Front end cover of an electric cylinder: it guides and wipes the push rod and carries the mounting bracket. Distances run forwards from its joint face with the barrel.
- Barrel: bore 50 mm, 63 mm square outside, four M8 threads on a 46.5 mm square. It has lobed corners and, along each side, two 90 degree grooves for switch clamps, 19 mm either side of the middle, with their roots 29 mm out from the axis.
- Four screws with heads 11.8 mm across and 25 long, tapped for the bracket's bolts; the heads must end just below the bracket face, which is at 30 mm.
- Bracket: through bore 45 mm, its edge chamfered by 1 mm.
- Rod 27.95 mm across, in a press-in bush 32 mm across and 30 long.
- Snap-in wiper: body 39 mm across and 7 deep, bead groove 40.6 across and 3 wide, 2.5 behind the front. Its lip stands 2.5 mm ahead of the cover and must stay behind a seam in the rod that comes back to 54.5 mm.
- Rubber ring 47.4 mm across, 39 bore, 4 thick, its free face 6 mm inside the barrel.
- Each screw clamps 5.6 kN. Indoors, dusty. 1,500 a year.

The rod's seam sets the length. With the lip 2.5 mm ahead, a nose ending at 50.5 mm puts the lip at 53, which is 1.5 short of the seam.

I saw the blank from a lobed bar of aluminium 6061-T6, so the outline needs little milling, then turn it, mill it and anodise it. The centring step is 49.95 mm across and 4 long, with a recess 2 mm deep for the rubber ring. The bush sits from 10 to 40 mm.

The spigot is 45 mm for the bracket, with a 0.8 mm fillet at its root. After 11.5 mm of length it drops to 43.5, which slips through the bracket freely and still leaves 1.45 mm of wall outside the bead groove.

The screw heads sink into 13 mm counterbores 25.5 deep, 0.5 below the face. That leaves a floor of 4.5 mm. The barrel backs it, so the head doesn't shear it but squeezes it, at 5,600 / (π / 4 × (11.8² − 8.5²)) = 106 MPa. 6061-T6 yields at about 240 MPa, so it holds.

The part in FreeCAD (millimetres):

```python
"""Front cover."""

import math
import FreeCAD as App
import Part
from FreeCAD import Vector

RIM_EDGE, EDGE, BOLD_EDGE = 0.3, 0.5, 0.8  # chamfers
FIT = 0.05
SIDE = 64
BULGE_D = 57
SQUARE = 46.5  # ISO 15552 size 50
VALLEY_ANGLE, VALLEY_R, CREASE = 27.5, 2.5, 19.5
VEE_OFFSET, VEE_ROOT, VEE_HIGH = 19, 29, 3.5  # grooves for switch clamps
RUNOUT_R, RUNOUT_ANGLE = 18, 36
FRONT_L = 30
BORE, STEP_L = 50, 4  # the covers centre in the bore
BUFFER_D = 48
BUFFER_BORE = 39
BUFFER_SUNK = 2
M8_CLEAR = 8.5
HEAD_SUNK = 0.5
HEAD_L = 25
COUNTERBORE_D, COUNTERBORE_L = 13, HEAD_SUNK + HEAD_L
SPIGOT_D, SPIGOT_L, SPIGOT_R = 45, 11.5, 0.8  # wider than the 40 of ISO 15552, for the hollow rod
NOSE_D, NOSE_L = 43.5, 20.5
WIPER_D = 39
WIPER_L = 7
THROAT_D = 29
BEAD_D = 40.6
BEAD_AT = 2.5
BEAD_W = 3
BUSH_D, BUSH_L, BUSH_Z = 32, 30, 10  # ISO 3547 wrapped bush
NOSE_Z = FRONT_L + NOSE_L
Z_AXIS = Vector(0, 0, 1)


def land(d, start, end, chamfer=0):
    """One diameter of a profile, chamfered at its start: positive on a shaft, negative in a bore."""
    lead = [(d - 2 * chamfer, start)] if chamfer else []
    return [*lead, (d, start + abs(chamfer) * (1 if end > start else -1)), (d, end)]


STEP = land(BORE - FIT, -STEP_L, 0, EDGE)
BUFFER_SEAT = land(BUFFER_D, -STEP_L, BUFFER_SUNK - STEP_L)
FRONT_SPIGOT = land(NOSE_D, NOSE_Z, FRONT_L + SPIGOT_L + 1, BOLD_EDGE) + land(SPIGOT_D, FRONT_L + SPIGOT_L, FRONT_L)
BUSH_SEAT = BUFFER_SEAT + land(BUFFER_BORE, BUFFER_SUNK - STEP_L, BUSH_Z - 1) + land(BUSH_D, BUSH_Z - 1, BUSH_Z + BUSH_L, -EDGE)
WIPER_SEAT = land(WIPER_D, NOSE_Z, NOSE_Z - WIPER_L, -RIM_EDGE) + land(THROAT_D, NOSE_Z - WIPER_L, BUSH_Z + BUSH_L)


def polar(r, angle):
    return Vector(r * math.cos(math.radians(angle)), r * math.sin(math.radians(angle)), 0)


def turn(profile):
    """Revolves a profile, closed to the axis."""
    outline = [(0, profile[0][1]), *profile, (0, profile[-1][1]), (0, profile[0][1])]
    half = Part.Face(Part.makePolygon([Vector(d / 2, 0, z) for d, z in outline]))
    return half.revolve(Vector(0, 0, 0), Z_AXIS, 360)


def circle_at(part, d, z):
    return [e for e in part.Edges if isinstance(e.Curve, Part.Circle)
            and abs(e.Curve.Radius - d / 2) + abs(e.Curve.Center.z - z) < 0.01]


def corners():
    return [(x, y) for x in (-SQUARE / 2, SQUARE / 2) for y in (-SQUARE / 2, SQUARE / 2)]


def vee_places():
    return [App.Placement(Vector(0, 0, 0), App.Rotation(Z_AXIS, 90 * k))
            * App.Placement(Vector(x, VEE_ROOT, 0), App.Rotation())
            for k in range(4) for x in (-VEE_OFFSET, VEE_OFFSET)]


def lobed_section():
    """Four corner lobes, three bulged sides and a flat top."""
    centre, lobe_r, bulge_r = Vector(SQUARE / 2, SQUARE / 2, 0), (SIDE - SQUARE) / 2, BULGE_D / 2
    lobe = Part.Arc(*[centre + polar(lobe_r, a) for a in (0, 45, 90)]).toShape()
    right = [Vector(SQUARE / 2, SIDE / 2, 0), Vector(CREASE, SIDE / 2, 0), polar(bulge_r, 90 - VALLEY_ANGLE)]
    left = [Vector(-p.x, p.y, 0) for p in reversed(right)]
    flat = [Part.LineSegment(right[0], left[-1]).toShape()]
    bulge = Part.Arc(right[-1], Vector(0, bulge_r, 0), left[0]).toShape()
    bulged = Part.makePolygon(right).Edges + [bulge] + Part.makePolygon(left).Edges
    edges = []
    for k, side in enumerate((flat, bulged, bulged, bulged)):
        edges += [e.rotated(Vector(0, 0, 0), Z_AXIS, 90 * k) for e in [lobe, *side]]
    return Part.Face(Part.Wire(edges))


def vee_runout():
    """The barrel's groove fades out in the cover: the track of a 90 degree cutter that rises on an arc."""
    sections = []
    for k in range(7):
        a = math.radians(RUNOUT_ANGLE * (k - 1) / 5)
        root = Vector(0, 1 - math.cos(a), math.sin(a)) * RUNOUT_R
        flanks = [root + Vector(side * math.sqrt(1 - math.tan(a) ** 2), 1, math.tan(a)) * VEE_HIGH for side in (1, -1)]
        sections.append(Part.makePolygon([root, *flanks, root]))
    return Part.makeLoft(sections, True, False, False, 8)


def cover_blank(length, spigot):
    cover = lobed_section().extrude(Vector(0, 0, length))
    valleys = [e for e in cover.Edges if abs(e.CenterOfMass.z - length / 2) < 0.01
               and abs(math.hypot(e.CenterOfMass.x, e.CenterOfMass.y) - BULGE_D / 2) < 0.01]
    cover = cover.makeFillet(VALLEY_R, valleys)
    cover = cover.makeChamfer(RIM_EDGE, [e for e in cover.Edges if e.CenterOfMass.z > length - 0.01])
    runout = vee_runout()
    cover = cover.cut([runout.transformed(place.toMatrix()) for place in vee_places()])
    cover = cover.multiFuse([turn(STEP), turn(spigot)]).removeSplitter()
    holes = []
    for x, y in corners():
        hole = Part.makeCylinder(M8_CLEAR / 2, length, Vector(x, y, 0))
        head = Part.makeCylinder(COUNTERBORE_D / 2, COUNTERBORE_L, Vector(x, y, length - COUNTERBORE_L))
        holes.append(hole.fuse(head))
    return cover.cut(holes)


cover = cover_blank(FRONT_L, FRONT_SPIGOT)
cover = cover.makeFillet(SPIGOT_R, circle_at(cover, SPIGOT_D, FRONT_L))
cover = cover.cut(turn(BUSH_SEAT + WIPER_SEAT[::-1]))
cover = cover.cut(Part.makeCylinder(BEAD_D / 2, BEAD_W, Vector(0, 0, NOSE_Z - BEAD_AT - BEAD_W)))

result = cover
Part.show(result)
```
